Two identical upright sides hold an electrical controller of about 3 kg above a cabinet floor; 400 are needed a year. The datum is the floor, below the front face of the cabinet's posts. The controller's front panel is 280 mm wide and 98 high and leans back 32°. The lower edge of its rear face is 79.4 mm in front of the datum and 227.4 up. It is held by removable M3 screws 133 mm either side of the middle, 83 mm apart and centred on the slope. The controller's case needs 256 mm clear between the sides. Its back lies on a bar 20 mm wide and 12 thick that joins them, square to the panel; the middle of the bar's upper face is 105.6 mm behind the datum and 117.7 up. A 12 mm front apron starts 54 mm in front of the datum, and a 32 mm deep roof strip lies 298 mm up, from 10 to 42 mm behind it. The spare mains cord is coiled and tied behind the roof. Splashes are possible.

Splashes and a light load suit polypropylene sheet, which can be welded to apron, bar and roof with hot air. Routing gives the whole outline in one pass.

The inner faces must be 128 mm from the middle and the screws are at 133 mm. A 10 mm sheet puts the screws exactly in its mid-plane and leaves 3 mm of plastic on both sides of a 4 mm hole. The holes are 12 mm deep, square to the slanted edge, and take heat-set M3 inserts, because threads cut in polypropylene would not last through repeated removal.

The front edge leans back 32° and is as long as the panel, so the panel is backed over its full height. A flat top at 298 mm carries the roof strip. Behind it the edge falls to 180 mm at the back, and two 2.3 mm pilot holes there take screwed cable-tie mounts for the coiled cord; on the right-hand side they stay empty.

CAD program (build123d, mm):

```python
"""Cradle side. Origin on the floor under the posts' front face; its slanted edge takes the controller's panel."""

import math
from build123d import *

DEPTH = 430
STAND_H = 25
CASTOR_H = 100
BASE_TOP = CASTOR_H + STAND_H
DECK_TOP = 890
FLOOR_T = 10
DECK_SADDLES = {"left deck": (-132, 355, 90), "right deck": (146, 362, -90), "deck earth": (130, 335, -90)}
SADDLE_HOLE, SADDLE_PILOT = 8, 2.3  # from the tie, on a mount that is screwed to polypropylene
REGULATOR_Z = 1022
PANEL_SADDLES = {"front loom": (-75, 990, 0), "hose 1": (136, REGULATOR_Z, 180), "hose 2": (70, REGULATOR_Z, 180), "pressure": (2, 1060, 130), "heaters": (146, 980, -90)}  # x, z and heading
PANEL_LEAN = 32
PANEL_H = 98
PANEL_T = 3
PANEL = Pos(0, -56, 405.5) * Rot(90 - PANEL_LEAN, 0, 0)
PANEL_SCREWS = [(x, y) for x in (-133, 133) for y in (-41.5, 41.5)]
CRADLE_HALF = 138
CRADLE_T = 10
CRADLE_FRONT = -54
CRADLE_BACK = 215
CRADLE_X, CRADLE_Z = CRADLE_HALF - CRADLE_T / 2, BASE_TOP + FLOOR_T
ROOF_FRONT = 10
ROOF_L = 32
ROOF_Z = 433
CRADLE_BACK_H = 180
HANK_R = 62
HANK_ALONG = 120
HANK_TIE_ANGLE = 112  # the coiled spare cord is tied to two saddles on the edge that slopes down behind the roof
INSERT_HOLE = {3: 4, 4: 5}  # heat-set inserts M3 and M4
UP = (Align.CENTER, Align.CENTER, Align.MIN)
X, Y, Z = Vector(1, 0, 0), Vector(0, 1, 0), Vector(0, 0, 1)
SIDES = (-1, 1)


def sin(degrees):
    return math.sin(math.radians(degrees))


def cos(degrees):
    return math.cos(math.radians(degrees))


def tan(degrees):
    return math.tan(math.radians(degrees))


def spot(frame, x=0, y=0, z=0):
    """A point of a module's frame, in the machine's frame."""
    return (frame * Pos(x, y, z)).position


def way(frame, direction):
    return spot(frame, *direction) - spot(frame)


def facing(point, axis, x_dir=None):
    """A place whose z points along axis."""
    return Plane(origin=point, z_dir=axis, x_dir=x_dir).location


def headed(frame, x, y, heading):
    """A place on a frame's plane, with its x turned to the heading."""
    return frame * Pos(x, y) * Rot(0, 0, heading)


def outline(points, plane=Plane.XY):
    """A sketch through the points; a third number rounds that corner."""
    with BuildSketch(plane, mode=Mode.PRIVATE) as sketch:
        with BuildLine():
            Polyline(*[p[:2] for p in points], close=True)
        make_face()
        for p in points:
            if len(p) == 3:
                fillet(sketch.vertices().sort_by_distance((p[0], p[1], 0))[0], p[2])
    return sketch.sketch


def drill(d, depth, along, *mouths):
    with Locations(*[facing(m, along) for m in mouths]):
        Cylinder(d / 2, depth, align=UP, mode=Mode.SUBTRACT)


CRADLE_SLOPE = math.degrees(math.atan2(CRADLE_Z + CRADLE_BACK_H - ROOF_Z, CRADLE_BACK - ROOF_FRONT - ROOF_L))
HANK = Pos(-CRADLE_X, ROOF_FRONT + ROOF_L, ROOF_Z) * Rot(CRADLE_SLOPE, 0, 0) * Pos(-(HANK_R + SADDLE_HOLE) * cos(HANK_TIE_ANGLE), HANK_ALONG, 0)
HANK_SADDLES = {name: (HANK_R * cos(angle), HANK_R * sin(angle), angle - 90) for name, angle in (("hank front", -HANK_TIE_ANGLE), ("hank rear", HANK_TIE_ANGLE))}
SADDLE_FACES = ((facing((0, DEPTH, 0), -Y, X), PANEL_SADDLES), (Pos(0, 0, DECK_TOP), DECK_SADDLES), (HANK, HANK_SADDLES))
SADDLES = {name: headed(face, *place) for face, places in SADDLE_FACES for name, place in places.items()}


def saddle_pilots(names, thickness, origin):
    """For the screws of these tie saddles, in a piece that stands at the origin"""
    for name in names:
        drill(SADDLE_PILOT, thickness, way(SADDLES[name], -Z), spot(SADDLES[name], 0, SADDLE_HOLE) - Vector(origin))


low, high = (spot(PANEL, 0, s * PANEL_H / 2, -PANEL_T) for s in SIDES)
roof = ROOF_Z - CRADLE_Z
shoulder = high.Y + (high.Z - ROOF_Z) / tan(PANEL_LEAN)
throat = low.Z - (CRADLE_FRONT - low.Y) * tan(PANEL_LEAN)
edge = [(CRADLE_FRONT, 0), (CRADLE_BACK, 0), (CRADLE_BACK, CRADLE_BACK_H), (ROOF_FRONT + ROOF_L, roof), (shoulder, roof, 4), (high.Y, high.Z - CRADLE_Z), (low.Y, low.Z - CRADLE_Z), (CRADLE_FRONT, throat - CRADLE_Z, 4)]
with BuildPart() as side:
    extrude(outline(edge, Plane.YZ), CRADLE_T / 2, both=True)
    drill(INSERT_HOLE[3], 12, way(PANEL, -Z), *[spot(PANEL, 0, y, -PANEL_T) - Z * CRADLE_Z for _, y in PANEL_SCREWS[:2]])
    saddle_pilots(HANK_SADDLES, 8, (-CRADLE_X, 0, CRADLE_Z))

result = side.part
```
